Design the base of a plug-in fibre cassette. It carries everything and holds itself in a panel opening 95 x 28.5 mm, sheet 1 or 1.5. Datum: opening centre, panel front surface.

- Six LC adapters, bodies 12.85 x 9.4 at the flange, tapering 0.8 degrees a side toward both ends, 14 apart, undersides 1.35 above centre. Flanges 2.2 thick, centred 10.4 back, hang 2.8 below the bodies.
- Trunk adapter and blank at ±19, on centre height: bodies 12.85 x 9.6, flanges 17 x 6.4 x 2.2, centred 109.1 back. Side cheeks reach 7.3 out, top edges 2.8 up.
- Hood to 24.4 back: skirts 42.9 out, with windows 4.6 wide at 5.4 and 20.4 back, 6.7 to 8.9 below centre, and slots 1.9 wide centred 15.65 back, open below and reaching 5.2 above centre, for ribs at the latch roots. Five legs between adapters have rearward hooks, tops 7.5 below centre.
- Twelve 0.9 mm fibres coil behind, radius 17 to 29.
- A dust lid follows.

Plugs see 40 N pull, 50 N push. Release from the front by hand, under 30 N a finger. 50,000 a year.

The tray has to be panel latch, adapter seat and fibre store at once, so I mould it in one piece in PC-ABS V0, which flexes enough for latches. Walls are 1.5 to 1.9 mm with 1 degree of draft.

Each latch is an arm 1.35 thick, rooted at the rear, its tab standing forward through a notch in the face. Its barb has a step for each sheet. Rigid lands, 94.6 across, centre the tray, so side loads don't work the arms.

Cross walls stand before and behind the LC flanges, and ribs tie them to the face. At the rear, two pockets take the 17 mm flanges, with 0.1 mm clearance a side.

Barbs 0.9 mm deep reach over the hood's skirts and legs and over the cheeks. Their undersides slope 15 degrees, so a load draws them further on. Windows below let the mould form them.

The fibres loop round a hollow post, 7.6 mm across at its top. A rebate and five bosses with 1.8 mm holes wait for the lid.

The model, in CadQuery:

```python
"""Tray. x runs across from the opening's centre, y back from the front of the face plate, 1.6 ahead of the panel's front surface,
and z up from the plate's lower edge, 16 below the opening's centre."""

import cadquery as cq
from math import cos, radians, sin, tan

WALL, DRAFT, RIB_DRAFT = 1.5, 1, 0.5
PLAY, GAP, LEAD = 0.1, 0.2, 0.2  # clearance a side in a guide, overtravel of a snap or clearance of a loose fit, lead-in
PLATE_W, PLATE_H, PLATE_T, PLATE_R = 96, 32, 1.6, 1
NOTCH_H, NOTCH_X = 16, 42.8
SHELL_W, SHELL_H, SHELL_L = 89, 28, 121
TAPER_Y, TAPER, RISE = 30, 5.5, 1.8  # the sides close in and the floor rises toward the rear
CORNER_R, EDGE_R = 12, 2
REBATE_W, REBATE_H, BOSS_D = 0.4, 2.5, 4.4  # seat for the lid
BOSSES = [(36.8, 81), (31.4, 115.5), (0, 118.2)]
PEG_D, PEG_H = 1.8, 8  # holes for the lid's pegs
POST_Y, POST_D, POST_TOP, POST_DRAFT = 71.5, 7.6, 29, 3
HOOD_END = 26
LEG_Z = 8.5
BARB, BARB_W, BARB_H, BARB_SLOPE = 0.9, 3.8, 1.8, 15  # barbs that hold the hood, the MPO adapter and the blank down
BARB_YS, BARB_Z, HOOK_T, HOOK_Z = (7, 22), 7.3, 1.6, 5.4
RIB_T, BEARER_W, LIP, STAY_T, STAY_LS, ROOT_RIB_W = 1.3, 78, 1.2, 1.2, (4, 11), 2.2
OPENING_W, SHEETS, LAND_END = 95, (1, 1.5), 6
ARM_X, TAB_T, ARM_T, ARM_H, ARM_TIP, ARM_ROOT = 47.2, 2, 1.35, 10, -6.5, 16.5
STEP_X, CATCH_X, CATCH_END = 48, 48.9, 12.5
SWING = 15  # the steps lean back along the arc on which they spring out behind the sheet
BAY_H = 12
BEAD_R = 0.8
PAIRS, PAIR_PITCH, LC_Y, LC_Z = 6, 14, 12, 20.8
ADAPTER_W = 12.85
LC_H = 9.4
LC_BELOW = 3.45
FLANGE_T = 1.1
FLANGE_UP = 1
FLANGE_DOWN = 2.8
MPO_X = 19
MPO_ADAPTER_H = 9.6
MPO_HALF = 10.3
MPO_FLANGE_W = 17
CHEEK_X = 7.3
CHEEK_H = 5.6
RIM, BASE = PLATE_H / 2, (PLATE_H - SHELL_H) / 2
FLOOR = cq.Plane((0, 0, BASE), (1, 0, 0), (0, -sin(radians(RISE)), cos(radians(RISE))))
PLATE_BACK = cq.Plane((0, PLATE_T, BASE + WALL), (1, 0, 0), (0, -cos(radians(RIB_DRAFT)), -sin(radians(RIB_DRAFT))))
MPO_Y = SHELL_L - MPO_HALF
HOOK_X = CHEEK_X + PLAY
HOOK_LEVEL = RIM + (CHEEK_H + PLAY) / 2
CROSS_Y = HOOD_END + BARB + PLAY
ARM_IN, LAND_IN, (STEP_Y, CATCH_Y) = ARM_X - TAB_T, SHELL_W / 2 + PLAY, [PLATE_T + sheet + PLAY for sheet in SHEETS]
LC_MID, LC_TOP = LC_H / 2 - LC_BELOW, LC_Z - LC_BELOW + LC_H
PAIR_XS = [(n - (PAIRS - 1) / 2) * PAIR_PITCH for n in range(PAIRS)]
LEG_XS = [x + PAIR_PITCH / 2 for x in PAIR_XS[:-1]]


def lean(length, angle=DRAFT):
    return length * tan(radians(angle))


def inner_wall(z):
    return SHELL_W / 2 - WALL - lean(RIM - z)


def behind(plane, offset=0):
    """A block that fills the space behind a plane, to trim parts with."""
    return cq.Workplane(plane).workplane(offset=offset).rect(4 * SHELL_L, 4 * SHELL_L).extrude(-2 * SHELL_L)


def flared(width, length, z, height, points):
    """Blocks of the given size at z, which widen by the ribs' draft along their height, up or down."""
    spread = 2 * lean(abs(height), RIB_DRAFT)
    return (
        cq.Workplane("XY", origin=(0, 0, z + height))
        .pushPoints(points)
        .rect(width + spread, length + spread)
        .extrude(-height, taper=RIB_DRAFT)
    )


def plan(inset):
    """The tray's outline at its rim; it starts within the face plate."""
    front, side, rear = PLATE_T / 2 - inset, SHELL_W / 2 - inset, SHELL_L - inset
    narrow = side - lean(rear - TAPER_Y, TAPER)
    points = [(-side, front), (side, front), (side, TAPER_Y), (narrow, rear), (-narrow, rear), (-side, TAPER_Y)]
    outline = (
        cq.Sketch()
        .face(cq.Wire.makePolygon([cq.Vector(x, y, 0) for x, y in points], close=True))
        .vertices(">Y")
        .fillet(CORNER_R - inset)
        .reset()
    )
    return cq.Workplane("XY", origin=(0, 0, RIM)).placeSketch(outline)


def tub(inset, ledge=0, end=SHELL_L + WALL):
    """The tray's outside, or the room within it as far back as end."""
    return (
        plan(inset + ledge)
        .extrude(-RIM, taper=DRAFT)
        .cut(behind(FLOOR, inset))
        .faces("<Z")
        .edges("not <Y")
        .fillet(EDGE_R - inset)
        .cut(behind("XZ", -end))
    )


def post(inset):
    """The post that the fibres loop round, or its hollow."""
    radius = POST_D / 2 - inset
    cone = cq.Solid.makeCone(
        radius + lean(POST_TOP - BASE, POST_DRAFT), radius, POST_TOP - BASE - inset, cq.Vector(0, POST_Y, BASE), cq.Vector(0, 0, 1)
    )
    return cq.Workplane(obj=cone).faces(">Z").edges().fillet(WALL / 2)


def barb_places():
    """Where the barbs of the right side stand: over the hood's skirt and legs, and at the four corners of the MPO seat."""
    return [
        *[cq.Location((inner_wall(BARB_Z), y, BARB_Z)) for y in BARB_YS],
        *[cq.Location((x, CROSS_Y, LEG_Z + PLAY), (0, 0, 1), 90) for x in LEG_XS if x >= 0],
        *[
            cq.Location((MPO_X, MPO_Y + y, HOOK_LEVEL), (0, 0, 1), turn) * cq.Location((HOOK_X, 0, 0))
            for y in (-HOOK_Z, HOOK_Z)
            for turn in (0, 180)
        ],
    ]


def barb():
    """Reaches toward -x; its underside slopes back, so that a load draws it further on"""
    return (
        cq.Workplane("XZ", origin=(0, BARB_W / 2, 0))
        .polyline([(-BARB, 0), (BARB, lean(2 * BARB, BARB_SLOPE)), (BARB, BARB_H), (0, BARB_H), (-BARB, 2 * LEAD)])
        .close()
        .extrude(BARB_W)
    )


def floor_windows():
    """Openings under the barbs of the right side"""
    window = flared(WALL, BARB_W, lean(BARB, BARB_SLOPE) + PLAY, -PLATE_H, [(-WALL / 2, 0)])
    return [window.val().moved(place) for place in barb_places()]


def lc_windows():
    """A window for each adapter, which runs on between the stays; the adapter's draft gives it its play."""
    reach = LC_Y - 2 * WALL
    return (
        cq.Workplane("XZ", origin=(0, reach, 0))
        .pushPoints([(x, LC_Z + LC_MID) for x in PAIR_XS])
        .rect(PAIR_PITCH - STAY_T, LC_H + PLAY)
        .extrude(2 * reach)
    )


def face_plate():
    """The tray's face, with a notch for each latch."""
    face = cq.Workplane("XZ", origin=(0, 0, RIM))
    notches = face.rarray(PLATE_W, 1, 2, 1).rect(PLATE_W - 2 * NOTCH_X, NOTCH_H).extrude(-2 * PLATE_T)
    return (
        cq.Workplane("XZ", origin=(0, 0, RIM))
        .rect(PLATE_W, PLATE_H)
        .extrude(-2 * PLATE_T)
        .edges("|Y")
        .fillet(PLATE_R)
        .cut(notches)
        .faces("<Y")
        .edges()
        .chamfer(LEAD)
        .cut(behind(PLATE_BACK))
    )


def stay():
    """A gusset behind the bar between two windows, which holds up the top of the face"""
    height = LC_TOP + FLANGE_UP - BASE
    top_l, base_l = STAY_LS
    return (
        cq.Workplane("XY", origin=(0, PLATE_T / 2, BASE))
        .moveTo(0, base_l / 2)
        .rect(STAY_T + 2 * lean(height, RIB_DRAFT), base_l)
        .workplane(offset=height)
        .moveTo(0, top_l / 2)
        .rect(STAY_T, top_l)
        .loft(ruled=True)
    )


def panel_latch():
    """The right latch: an arm rooted in the wall, a cored catch with a shallow ramp and a step for each sheet, and a thicker tab with a finger bead."""
    web, wall, splay = ARM_IN + ARM_T, SHELL_W / 2 - WALL / 2, lean(STEP_Y - ARM_TIP, RIB_DRAFT)
    steps = [(x, y + lean(x - ARM_X, SWING)) for x, y in ((ARM_X, STEP_Y), (STEP_X, STEP_Y), (STEP_X, CATCH_Y), (CATCH_X, CATCH_Y))]
    bead_end = ARM_TIP + 2 * BEAD_R
    core = cq.Workplane("XY", origin=(web, CATCH_Y + RIB_T, RIM)).box(
        CATCH_X - web, CATCH_END, ARM_H - 2 * RIB_T, centered=(False, False, True)
    )
    return (
        cq.Workplane("XY", origin=(0, 0, RIM - ARM_H / 2))
        .moveTo(ARM_IN + splay, ARM_TIP)
        .lineTo(ARM_X + splay, ARM_TIP)
        .threePointArc((ARM_X + BEAD_R, ARM_TIP + BEAD_R), (ARM_X + lean(STEP_Y - bead_end, RIB_DRAFT), bead_end))
        .polyline(
            [*steps, (CATCH_X, CATCH_Y + RIB_T), (web, CATCH_END), (web, ARM_ROOT + WALL),
             (wall, ARM_ROOT + WALL), (wall, ARM_ROOT), (ARM_IN, ARM_ROOT)],
            includeCurrent=True,
        )
        .close()
        .extrude(ARM_H)
        .edges(cq.selectors.NearestToPointSelector((web, ARM_ROOT + WALL, RIM)))
        .fillet(WALL)
        .edges(cq.selectors.NearestToPointSelector((ARM_IN, ARM_ROOT, RIM)))
        .fillet(WALL / 3)
        .cut(core)
    )


bearer, seat, land = LC_Z - LC_BELOW, RIM - MPO_ADAPTER_H / 2, OPENING_W / 2 - GAP
pocket_w, pocket_l = MPO_FLANGE_W + GAP, 2 * FLANGE_T + GAP

tray = tub(0).cut(tub(WALL, ledge=REBATE_W)).cut(tub(WALL, end=HOOD_END + GAP))

# Rebate and bosses for the lid
tray = tray.cut(plan(WALL).extrude(-REBATE_H))
boss_h = RIM - BASE - WALL - lean(SHELL_L, RISE) / 2
bosses = (
    cq.Workplane("XY", origin=(0, 0, RIM - PLAY - boss_h))
    .pushPoints(BOSSES)
    .circle(BOSS_D / 2 + lean(boss_h, RIB_DRAFT))
    .extrude(boss_h, taper=RIB_DRAFT)
)
pegs = cq.Workplane("XY", origin=(0, 0, RIM)).pushPoints(BOSSES).circle(PEG_D / 2).extrude(-PEG_H)
tray = tray.union(bosses).cut(pegs)
tray = tray.union(post(0)).cut(post(WALL))

# LC seat: walls under the adapters, behind their flanges and behind the hood's legs, and ribs that tie them to the face
lip, cross = bearer - FLANGE_DOWN + LIP, LEG_Z + PLAY + BARB_H
tray = (
    tray.union(flared(BEARER_W, RIB_T, bearer, BASE - bearer, [(0, LC_Y - FLANGE_T - PLAY - RIB_T / 2)]))
    .union(flared(BEARER_W, RIB_T, lip, BASE - lip, [(0, LC_Y + FLANGE_T + PLAY + GAP + RIB_T / 2)]))
    .union(flared(BEARER_W, RIB_T, cross, BASE - cross, [(0, CROSS_Y + RIB_T / 2)]))
    .union(flared(RIB_T, CROSS_Y, cross, BASE - cross, [(x, (PLATE_T + CROSS_Y) / 2) for x in PAIR_XS]))
)
for x in LEG_XS:
    tray = tray.union(stay().translate((x, 0, 0)))

# MPO seat: a pocket for the flange, notches in it and the rear wall, a rest for the adapter's inner end, and four posts for barbs
pocket = (
    cq.Workplane("XY", origin=(MPO_X, MPO_Y, RIM))
    .rect(pocket_w, pocket_l)
    .extrude(BASE + WALL + lean(SHELL_L, RISE) - RIM, taper=RIB_DRAFT)
)
hook_top = HOOK_LEVEL + BARB_H
hooks = [(MPO_X + side * (HOOK_X + HOOK_T / 2), MPO_Y + y) for side in (-1, 1) for y in (-HOOK_Z, HOOK_Z)]
tray = (
    tray.union(flared(pocket_w + 2 * RIB_T, pocket_l + 2 * RIB_T, RIM, BASE - RIM, [(MPO_X, MPO_Y)]))
    .cut(pocket)
    .cut(flared(ADAPTER_W + 2 * PLAY, 3 * MPO_HALF, seat, MPO_ADAPTER_H, [(MPO_X, MPO_Y)]))
    .cut(flared(2 * HOOK_X, MPO_HALF, seat, MPO_ADAPTER_H, [(MPO_X, MPO_Y)]))
    .union(flared(ADAPTER_W, RIB_T, seat, BASE - seat, [(MPO_X, MPO_Y - MPO_HALF + RIB_T)]))
    .union(flared(HOOK_T, BARB_W, hook_top, BASE - hook_top, hooks))
)
for window in floor_windows():
    tray = tray.cut(cq.Workplane(obj=window))
for place in barb_places():
    tray = tray.union(cq.Workplane(obj=barb().val().moved(place)))

# Rib that roots the panel latch and keeps the hood from sliding back
tray = tray.union(
    flared(ROOT_RIB_W, WALL, RIM + ARM_H / 2, BASE + WALL - RIM - ARM_H / 2, [(inner_wall(RIM), ARM_ROOT + WALL / 2)])
)
tray = tray.cut(behind(FLOOR))
tray = tray.union(face_plate()).cut(lc_windows())
bay = cq.Workplane("XY", origin=(NOTCH_X, 0, RIM)).box(PLATE_W, ARM_ROOT, BAY_H, centered=(False, False, True))
tray = tray.cut(bay).union(panel_latch())

# Ramped lands below and above the latch centre the cassette in its opening
for z, inner in ((RIM - NOTCH_H / 2 - RIB_T, SHELL_W / 2 - WALL / 2), (RIM + NOTCH_H / 2, LAND_IN)):
    tray = tray.union(
        cq.Workplane("XY", origin=(0, 0, z))
        .polyline([(inner, PLATE_T / 2), (land, PLATE_T / 2), (land, CATCH_Y), (inner, LAND_END)])
        .close()
        .extrude(RIB_T)
    )

result = tray.cut(behind("YZ")).mirror("YZ", union=True)
```
